Half the thrusters of a small underwater ROV turn the other way to balance torque, and need this left-handed propeller, 80 a year, for silty fresh and sea water. It runs in a duct of 142 mm bore and should give about 55 N at 1,600 rpm and 0.7 N m, with up to 1.4 N m before the drive slips. The shaft is 7.9 mm with a 3 x 18 mm cross pin; from the pin's axis, a bush flange lies 3.5 mm behind, an 11 mm washer clamps the hub 19.5 mm ahead, and the housing behind is 24 mm across.

Twisted blades at 80 a year don't pay for a mould, so I print them in PA12 powder, which needs no supports between the blades.

The pitch is 80 mm: at 1,600 rpm it advances 2.1 m/s, a little above the 1.9 m/s that a 55 N jet needs in this duct. Five blades widen from the hub to a 38 mm chord at 53 mm radius. Over the blade corners the propeller is 138.4 mm across, which leaves 1.8 mm to the duct.

Each blade carries 11 N, mostly near 48 mm radius. At the hub it is about 16 mm wide and 3.9 mm thick, so it bends at roughly 16 MPa, well inside what printed PA12 bears.

The hub is 24 mm across to continue the housing and 22 mm long, which leaves 1 mm to the bush. A slot 19 x 3.2 mm and 4 mm deep in its rear face drops over the pin and takes the torque.

The part in build123d (millimetres):

```python
"""Left propeller. z runs from the hub's rear face toward the washer, and the pin's axis lies at z = 2.5; PIN_Z and PROP_Z count from the thruster's far end."""

import math
from build123d import *

FORE = (1, 0, 0)
ON_FLOOR = (Align.CENTER, Align.CENTER, Align.MIN)
PIN_Z = 168.5
PROP_Z, PROP_L, HUB_R, BLADES, PROP_PITCH = 166, 22, 12, 5, 80  # five blades
BLADE_ROWS = [(10, 15, 4), (22, 23, 3.6), (38, 32, 3.2), (53, 38, 2.8), (63, 34, 2.5), (68.5, 20, 2.2)]  # radius, chord, thickness


def make_right_propeller():
    blade = []
    for r, chord, thickness in BLADE_ROWS:
        slope = math.atan(PROP_PITCH / (2 * math.pi * r))
        with BuildSketch(Plane((r, 0, PROP_L / 2), (0, math.cos(slope), math.sin(slope)), FORE)) as row:
            Ellipse(chord / 2, thickness / 2)
        blade.append(row.sketch.face())
    with BuildPart() as propeller:
        Cylinder(HUB_R, PROP_L, align=ON_FLOOR)
        with PolarLocations(0, BLADES):
            add(Solid.make_loft([face.outer_wire() for face in blade]))
        Hole(4.1)
        Box(19, 3.2, PIN_Z - PROP_Z + 1.5, align=ON_FLOOR, mode=Mode.SUBTRACT)  # takes the drive pin
    return propeller.part


with BuildPart() as propeller:
    add(make_right_propeller())
    mirror(about=Plane.XZ, mode=Mode.REPLACE)

result = propeller.part
```
